A feed motor rises through a machine's flat roof and needs a cover. A hose carrying coolant mist enters the same cover on its way to a filter behind it. Heights are from the roof, other distances from the motor's upright axis.

- Motor: 80 mm square, top at 192 mm, with connectors reaching 52 mm to one side. Its gearbox, 90 mm square, ends at 42 mm.
- Hose: 95 mm outside diameter, level, on the centre line at 253 mm. It comes from the front and starts to bend down 153 mm ahead of the axis.
- Behind the motor a flat plate closes the cover. Its rear face is 80 mm from the axis. It is cut to suit the cover and welded in.
- That plate carries a filter flange 320 mm square, centred at 253 mm.
- Two angles, 120 mm long, hold the cover to the roof. They are welded outside to its left and right sides at the bottom edge, and screwed down.
- Indoors, dry outside. The cover also carries that plate and its filter, a few kilograms.
- 60 a year, to match painted steel panels.

I read this as a box open at the bottom and back, so one folded blank will do: 2 mm DC01, laser-cut, with flanges bent back at the left, right and top. Once the rear plate is welded in, the box is stiff, and it is powder-coated as a whole.

The filter flange sets the size. It needs 320 mm of width and reaches 413 mm above the roof. I make the cover 370 mm wide and 457 mm high, which leaves a border of plate round the flange.

The flanges are 160 mm deep. That puts the front 80 mm ahead of the motor's axis, with 38 mm of air before the motor and 73 mm of straight hose outside before its bend.

The hose passes a 97 mm hole, 1 mm clear all round, centred 253 mm above the bottom edge. At the two upper corners each flange stops 4 mm short, so the bends don't run into each other.

The part in FreeCAD (millimetres):

```python
"""Tower front, the motor's cover. y points up and z out of its front.

The origin is on the front's outer face at half its height: 228.5 mm above the roof and 80 mm ahead of the motor's axis.
TOP, TOWER_TOP and DUCT_Z are heights above the floor; the roof is at TOP.
"""

import math
import FreeCAD as App
import Part
from FreeCAD import Vector

SHEET = 2  # all panels; bends have this inside radius
TOP = 2230
TOWER_X, TOWER_HALF, TOWER_TOP = (-1115, -955), 185, 2687
DUCT = 90
DUCT_Z = 2483


def folded(start, out, run, deep, t=SHEET):
    """Flange bent from z = 0 down to -deep, with an inside radius of one thickness."""
    def at(u, z):
        return start + out * u + Vector(0, 0, z)

    c = math.sqrt(0.5)
    section = Part.Wire([
        Part.Arc(at(0, 0), at(2 * t * c, 2 * t * (c - 1)), at(2 * t, -2 * t)).toShape(),
        Part.LineSegment(at(2 * t, -2 * t), at(2 * t, -deep)).toShape(),
        Part.LineSegment(at(2 * t, -deep), at(t, -deep)).toShape(),
        Part.LineSegment(at(t, -deep), at(t, -2 * t)).toShape(),
        Part.Arc(at(t, -2 * t), at(t * c, t * (c - 2)), at(0, -t)).toShape(),
        Part.LineSegment(at(0, -t), at(0, 0)).toShape(),
    ])
    return Part.Face(section).extrude(run)


# A panel with its outer face on z = 0 and flanges folded to -z at its left, right and top edge
h = TOWER_TOP - TOP
deep = TOWER_X[1] - TOWER_X[0]
x = TOWER_HALF - 2 * SHEET
y = (-h / 2, h / 2 - 2 * SHEET)

panel = Part.makeBox(2 * x, y[1] - y[0], SHEET, Vector(-x, y[0], -SHEET))
left = folded(Vector(-x, y[0], 0), Vector(-1, 0, 0), Vector(0, y[1] - y[0], 0), deep)
right = folded(Vector(x, y[0], 0), Vector(1, 0, 0), Vector(0, y[1] - y[0], 0), deep)
top = folded(Vector(-x, y[1], 0), Vector(0, 1, 0), Vector(2 * x, 0, 0), deep)
part = panel.multiFuse([left, right, top]).removeSplitter()

duct = Part.makeCylinder((DUCT + 7) / 2, 10, Vector(0, DUCT_Z - (TOP + TOWER_TOP) / 2, -5))
result = part.cut(duct)
Part.show(result)
```
